This is the frame of a two-jaw gripper's head, 400 a year. Datum: centre of its lower face, z up.

- Two arms, 10 mm thick, turn on 8 x 30 mm pins at z = 60: one at x = 15, centred on y = 10.4, the other opposite by half a turn. Each tail reaches 39.3 mm below its pivot and swings 46 degrees inward; the arm leaves outward and up.
- Between them a rod end, 10.4 mm thick and 28 mm wide, comes up from below. Its eyes, 6 mm in radius, travel from z = 29.5 to 47.5. The 16 mm piston rod under it rises to z = 11.5.
- Side plates lie at y ±15.5 from z = 16.2 to 81.5, each hung on the outer end of its pivot pin and clocked by a 5 mm dowel at z = 64, 19.5 mm off the axis and away from its pivot. M5 screws cross at (±18.5, 22) and (±10, 76).
- Below: a 33.94 mm register 2.5 mm high, a 3 mm dowel at (-23, -13), M6 screws on a 41 mm square that enter 12.2 mm.
- Brackets need an M8 thread low on both sides.

Each pivot pin is pushed outward with 3,290 N.

A flange with one upright wall in the middle serves both arms and leaves each pocket open to its own side. Each pocket, pivot hole and dowel hole can then be cut in one set-up, which keeps them true to each other.

The wall is 10.6 mm thick, so the rod end has 0.1 mm on each side, and so does each arm between wall and side plate. A 29 mm wide window lets the eyes travel. The pivot pins are pressed 8.5 mm deep into the wall.

At the pins, the tight spot is between window and pin, with 3.8 mm of metal. The load pushes the other way, where the edge is 12.5 mm from the pin's centre. Thinner walls stand at the lower cross screws: 1.0 mm to a pocket and 1.25 mm to the rod end's passage. The screws squeeze the part between the side plates, but the metal outside each hole, 6.25 mm wide and 14.3 mm high, can carry that alone: 7 kN from a fully tightened M5 screw of class 8.8 makes 78 MPa there, a third of the 240 MPa at which 6061-T6 yields.

Above the arm's hub a bridge stays solid for the upper cross screws. Pocket corners of 6.5 mm radius suit a stout cutter. The flange is 16 mm thick, enough for the M6 threads and the M8 holes in its sides.

It is milled from 6061-T6 bar and hard anodised, because the arms rub on it.

The part in FreeCAD (millimetres):

```python
"""Head body. Its origin is the centre of its lower face, z up.

The Z_ heights, CAM_Z, WINDOW_Z and the heights in POCKET count from the gripper's mounting face instead.
Base plate, barrel and adaptor stand below this part, so its lower face is at Z_BODY = 74.
"""

import FreeCAD as App
import Part
from FreeCAD import Vector
from math import hypot

SQUARE, CORNER = 55, 4.5
HALF = SQUARE / 2
BASE_T = 9
BARREL_L = 49
ADAPTOR_T = 16
FLANGE_T = 16
PLATE_H = 65.5
Z_BARREL = BASE_T
Z_ADAPTOR = Z_BARREL + BARREL_L
Z_BODY = Z_ADAPTOR + ADAPTOR_T
Z_PLATE = Z_BODY + FLANGE_T
Z_COVER = Z_PLATE + PLATE_H
EDGE, LEAD = 0.4, 0.3  # broken edges, and the lead-in of small holes
PITCH = {3: 0.5, 4: 0.7, 5: 0.8, 6: 1, 8: 1.25}
CORE = {3: 2.5, 4: 3.3, 5: 4.2, 6: 5, 8: 6.8}
CLEAR = {3: 3.4, 4: 4.5, 5: 5.5, 6: 6.6, 8: 9}
PRESS = -0.02
RUN = 0.04
PEG_D, PEG_L, PEG_HOLE = 3, 12, 7  # small locating dowels
PEG_SEAT = PEG_L / 2  # each is pressed in by half its length
CLOCK = (23, 13)  # one of them clocks each joint of the adaptor, here or opposite
TIE_PITCH = 41
STROKE = 17.5
RESERVE = 1.5  # travel left under the piston when the empty fingers meet; the play of pins and guides takes 0.9 of it
LIFT = STROKE - RESERVE
PILOT_SINK = 3
ROD_WAY = 17
REGISTER_D = 34  # centres the head on the adaptor
PIVOT_X, Z_PIVOT, PIN_D, PIVOT_L, PIVOT_SINK = 15, 134, 8, 30, 0.7
CAM_X = 8
Z_CAM = 105
EYE_R = 6
SWEEP = 0.5  # room round the rod end
GIVE = 0.5  # the bumper and the cover's circlip let the piston run so far past the open stop
CAM_Z = (Z_CAM - RESERVE, Z_CAM + LIFT + GIVE)
WALL_T = 10.6
PLATE_T = 12
Y_PLATE = HALF - PLATE_T
Y_PIVOT_PIN = HALF - PIVOT_SINK - PIVOT_L
PIVOT_SEAT = WALL_T / 2 - Y_PIVOT_PIN
Z_SILL = 104.5
POCKET = [(19.8, Z_SILL), (12.5, 94), (-11.5, 94), (-23, 112.5), (-23, 127), (6, 145)]  # its floor, and its back, which stays clear of the arm's tail while the bumper gives
POCKET_R, BRIDGE_R = 6.5, 5  # the bridge over the arm's hub carries the upper screws
WINDOW_W, WINDOW_R = 2 * (CAM_X + EYE_R + SWEEP), EYE_R + SWEEP  # way of the rod end
Z_WAY, WAY_R = 103, 4.5  # top and corners of the passage through which the rod end comes up
WINDOW_Z = (Z_WAY - WINDOW_R, CAM_Z[1] + WINDOW_R)
DOWEL_D = 5
DOWEL_X = -19.5
Z_DOWEL = 138
Z_SIDE_HOLE, SIDE_TAP = 82, 11  # M8 for a bracket, one on each side: height, and depth of thread
UPPER_X, Z_UPPER, FOOT_X, Z_FOOT = 10, 150, 18.5, 96
TIES = [(i * TIE_PITCH / 2, j * TIE_PITCH / 2) for i, j in ((1, 1), (-1, 1), (-1, -1), (1, -1))]
FEET, UPPERS = ([(side * x, z) for side in (1, -1)] for x, z in ((FOOT_X, Z_FOOT), (UPPER_X, Z_UPPER)))
HEAD_CLOCK = (-CLOCK[0], -CLOCK[1])
X, Y, Z = Vector(1, 0, 0), Vector(0, 1, 0), Vector(0, 0, 1)


def drill_depth(thread, depth):
    return depth + 3 * PITCH[thread]


def sunk(d, depth, at, into, lead=LEAD):
    """A hole with a lead-in, from the point at in the direction into."""
    mouth = Part.makeCone(d / 2 + lead, d / 2, lead, at, into)
    return mouth.fuse(Part.makeCylinder(d / 2, depth - lead, at + into * lead, into))


def tapped(thread, depth, at, into):
    """A blind tapped hole."""
    core = Part.makeCylinder(CORE[thread] / 2, drill_depth(thread, depth), at, into)
    return sunk(thread, depth, at, into).fuse(core)


def along(box, axis):
    """The edges of a box that are parallel to an axis."""
    return [e for e in box.Edges if e.tangentAt(e.FirstParameter).cross(axis).Length < 1e-6]


def level(part, z):
    """The edges that lie at height z."""
    return [e for e in part.Edges if all(abs(v.Z - z) < 1e-4 for v in e.Vertexes)]


def corners(prism, points):
    """The edges along y that stand on the given points in x and z."""
    return [e for e in prism.Edges if any(hypot(e.CenterOfMass.x - x, e.CenterOfMass.z - z) < 1e-4 for x, z in points)]


def half_turn(shape):
    return shape.rotated(Vector(0, 0, 0), Z, 180)


def pocket():
    """The room in which one arm swings; it is open on the arm's side, up to the top."""
    wall = [(x, z - Z_BODY) for x, z in POCKET]
    bridge, top, out = (UPPER_X + BRIDGE_R, wall[-1][1]), Z_COVER - Z_BODY + 2 * POCKET_R, HALF + 2 * POCKET_R
    outline = [(bridge[0], top), bridge, *wall[::-1], (out, wall[0][1]), (out, top)]
    points = [Vector(x, Y_PLATE, z) for x, z in outline]
    room = Part.Face(Part.makePolygon(points + points[:1])).extrude(Y * (WALL_T / 2 - Y_PLATE))
    room = room.makeFillet(POCKET_R, corners(room, wall))
    return room.makeFillet(BRIDGE_R, corners(room, [bridge]))


# flange and plate
body = Part.makeBox(SQUARE, SQUARE, FLANGE_T, Vector(-HALF, -HALF, 0))
body = body.makeChamfer(CORNER, along(body, Z))
body = body.makeChamfer(EDGE, level(body, 0))
plate = Part.makeBox(SQUARE, 2 * Y_PLATE, PLATE_H, Vector(-HALF, -Y_PLATE, FLANGE_T))
body = body.fuse(plate).removeSplitter()

# register, and the passage of the rod end
body = body.cut(sunk(REGISTER_D, PILOT_SINK, Vector(0, 0, 0), Z, EDGE))
way = Part.makeBox(WINDOW_W, ROD_WAY, Z_WAY - Z_BODY, Vector(-WINDOW_W / 2, -ROD_WAY / 2, 0))
way = way.makeFillet(WAY_R, along(way, Z))
body = body.cut(way).removeSplitter()
body = body.makeChamfer(EDGE, [e for e in level(body, PILOT_SINK) if e.BoundBox.XLength < WINDOW_W])

# pockets of the arms, and the window between them
room = pocket()
body = body.cut(room).cut(half_turn(room))
window = Part.makeBox(WINDOW_W, WALL_T, WINDOW_Z[1] - WINDOW_Z[0], Vector(-WINDOW_W / 2, -WALL_T / 2, WINDOW_Z[0] - Z_BODY))
window = window.makeFillet(WINDOW_R, along(window, Y))
body = body.cut(window).removeSplitter()

# holes
holes = [sunk(6, FLANGE_T, Vector(x, y, 0), Z) for x, y in TIES]
holes += [sunk(CLEAR[5], 2 * Y_PLATE, Vector(x, Y_PLATE, z - Z_BODY), -Y) for x, z in FEET + UPPERS]
holes.append(sunk(PEG_D + RUN, PEG_HOLE, Vector(*HEAD_CLOCK, 0), Z))
for hole in (
    sunk(PIN_D + PRESS, PIVOT_SEAT, Vector(PIVOT_X, WALL_T / 2, Z_PIVOT - Z_BODY), -Y),
    sunk(DOWEL_D + PRESS, PEG_SEAT, Vector(DOWEL_X, Y_PLATE, Z_DOWEL - Z_BODY), -Y),
    tapped(8, SIDE_TAP, Vector(0, HALF, Z_SIDE_HOLE - Z_BODY), -Y),
):
    holes += [hole, half_turn(hole)]
for hole in holes:
    body = body.cut(hole)

result = body.removeSplitter()
Part.show(result)
```
